- Keeps a spring-opened hand seamer shut in a pouch; the thumb of the holding hand works it.
- Datum: centre of its pivot post, 5.2 mm in diameter. X runs rearward, Y away from the second post.
- It shares 3.3 mm of post with a 1 mm flat washer and a wave washer that works at 0.8 mm.
- The second post, also 5.2 mm, is at X 0, Y -26 with the tool squeezed shut. A hard squeeze can bring it up to 1 mm closer.
- When the hand lets go, a spring pulls the posts apart with about 40 N. The latch must then not swing off until the tool is squeezed again.
- Accidental pull on the stored tool: about 0.6 kN between the posts.
- A grip's front face, about 15 mm behind the pivot, limits the swing.
- Gloves, rain. 30,000 a year.

The washers leave 1.5 mm of post, so this is a flat 1.5 mm hook. I stamp it from C45 in a progressive die and harden it.

The hook opens forward, and the thumb pushes it on and draws it back. Its lip passes the squeezed post by 0.35 mm. Once released, the post sinks into a seat 0.5 mm behind the lip, and the spring itself locks the latch. The price is that the tool stands slightly open when latched. On the other side the post has 1.4 mm of room, enough for a hard squeeze.

The bar beside the post is 5.1 mm wide. At 0.6 kN, with the load 5.15 mm off its middle, a straight bar would see about 550 MPa. The tight curve of the seat raises that to about 800 MPa at its inner edge, which C45 can carry when hardened and tempered to about 40 HRC.

A tab folded up to about 7 mm gives a gloved thumb something to push. Its bend starts 8.6 mm from the hole's centre, clear of the eye, which keeps at least 2.1 mm of metal round the 5.4 mm hole. A swing of 15° frees the post before the latch meets the grip.

CAD program (CadQuery, mm):

```python
"""Latch."""

from math import cos, radians, sin, tan
import cadquery as cq

PIN_Y = 13
LATCH_T, LATCH_R, LATCH_BEND_R = 1.5, 5, 2.25
POST_D, POST_HOLE = 5.2, 5.4
TAB_ANGLE, TAB_FROM, TAB_TO, TAB_H = 52, 8.6, 17.4, 3.2  # the bend starts on a line through the hole, square to TAB_ANGLE
TAB = [(TAB_FROM, 0, 0), (TAB_FROM + 3, TAB_H, 2), (TAB_TO, TAB_H, 2), (TAB_TO, 0, 0)]
HOOK = [(7.7, 3.5, 4), (7.7, -8.3, 7.5), (-3, -8.3, 3), (-3, -2.3, 1), (POST_D / 2, -5, POST_D / 2), (POST_D / 2, 3.6, 2), (-4, 4.7, 1.5)]


def polar(r, angle, about=(0, 0)):
    return about[0] + r * cos(radians(angle)), about[1] + r * sin(radians(angle))


def outline(plane, corners):
    """A closed wire on plane through corners (x, y, radius), the first of them sharp."""
    points = [cq.Vector(x, y) for x, y, _ in corners]
    wire = cq.Workplane(plane).moveTo(points[0].x, points[0].y)
    for before, point, after, (_, _, r) in zip(points, points[1:], points[2:] + points[:1], corners[1:]):
        if r:
            u, v = (before - point).normalized(), (after - point).normalized()
            leg = r / tan(u.getAngle(v) / 2)
            start, end = point + u * leg, point + v * leg
            wire = wire.lineTo(start.x, start.y).tangentArcPoint((end.x, end.y), relative=False)
        else:
            wire = wire.lineTo(point.x, point.y)
    return wire.close()


def on_tab(across, along):
    """A point of the latch, across the tab's bend and along it."""
    return polar(along, TAB_ANGLE - 90, polar(across, TAB_ANGLE))


def latch_plate():
    """The flat of the latch, from one end of the tab's bend round hook and eye to the other."""
    hook = [(x, y - 2 * PIN_Y, r) for x, y, r in HOOK]
    eye = [(x, LATCH_R, LATCH_R - 0.2) for x in (-LATCH_R, LATCH_R)]
    return [(*on_tab(0, TAB_TO), 0), *hook, *eye, (*on_tab(-LATCH_T, TAB_FROM), LATCH_T / 3), (*on_tab(0, TAB_FROM), 0)]


outer_r = LATCH_BEND_R + LATCH_T
x_dir, normal = (*on_tab(0, 1), 0), (*on_tab(-1, 0), 0)
root = cq.Plane((0, 0, 0), x_dir, normal)
tab_plane = cq.Plane((*on_tab(outer_r, 0), outer_r), x_dir, normal)

plate = outline("XY", latch_plate()).moveTo(0, 0).circle(POST_HOLE / 2).extrude(LATCH_T)
bend = (
    cq.Workplane(root)
    .moveTo(TAB_FROM, 0)
    .rect(TAB_TO - TAB_FROM, LATCH_T, centered=False)
    .revolve(90, (0, outer_r), (1, outer_r))
)
tab = outline(tab_plane, TAB).extrude(LATCH_T)

result = plate.union(bend).union(tab)
```
